A white indoor robot has a bowed tail, and its battery is changed through an opening there. Design the cover for that opening; staff take it off by hand without tools. Heights are from the floor, x from the centreline, y rearward from the axle.
- The surrounding covers are 3 mm thick and follow an upright arc of 340 mm radius, with its crown at y 350. The new cover must continue that surface.
- The neighbours' edges stand at x ±122, and the cover above ends at height 312 mm. The skirts end at 45 mm.
- A retaining bar 236 mm wide and a battery with its top at 310 mm come out through the opening.
- Two magnets hold the cover, at x 0, heights 169.5 and 259.5 mm. Separate blocks glued to its inner face reach them.
- It carries no load but knocks and wiping with disinfectant. 100 a year.

The cover carries almost nothing but must match its neighbours' curve and colour. White ABS, vacuum-formed at 3 mm over a simple bowed tool, does that without the price of an injection mould, which 100 a year would not repay.

The shape is a plain piece of the 340 mm arc. Over its width the bow is 22 mm deep, so the sheet lifts straight off the tool and needs no added draft. It is trimmed square to 241 mm wide, from 45 to 310.5 mm high, which leaves an even seam of 1.5 mm at both sides and the top. With the cover off, the opening is 244 mm wide and passes the 236 mm bar.

There are no holes, hinges or handle. The lower edge hangs free 45 mm above the floor, where fingers can pull it off the magnets. The smooth inner face gives the magnet blocks a gluing surface.

CAD program (OpenSCAD, mm):

```openscad
// Battery door.

$fn = 360;

NOSE = 350; // axle to the crown of the front, and of the tail
BASE_CROWN = 340;
WALL = 3; // formed covers and shells
SKIRT_Z = 45;
// battery door; the seam over it runs on round both rear corners
HATCH_HALF = 122;
HATCH_TOP = 312;
HATCH_GAP = 1.5;

module tail_plan(inset) {
    translate([0, NOSE - BASE_CROWN])
        circle(r = BASE_CROWN - inset);
}

module battery_door() {
    half = HATCH_HALF - HATCH_GAP;

    translate([0, 0, SKIRT_Z])
        linear_extrude(height = HATCH_TOP - HATCH_GAP - SKIRT_Z)
            intersection() {
                difference() {
                    tail_plan(0);
                    tail_plan(WALL);
                }
                translate([-half, 300])
                    square([2 * half, 100]);
            }
}

battery_door();
```
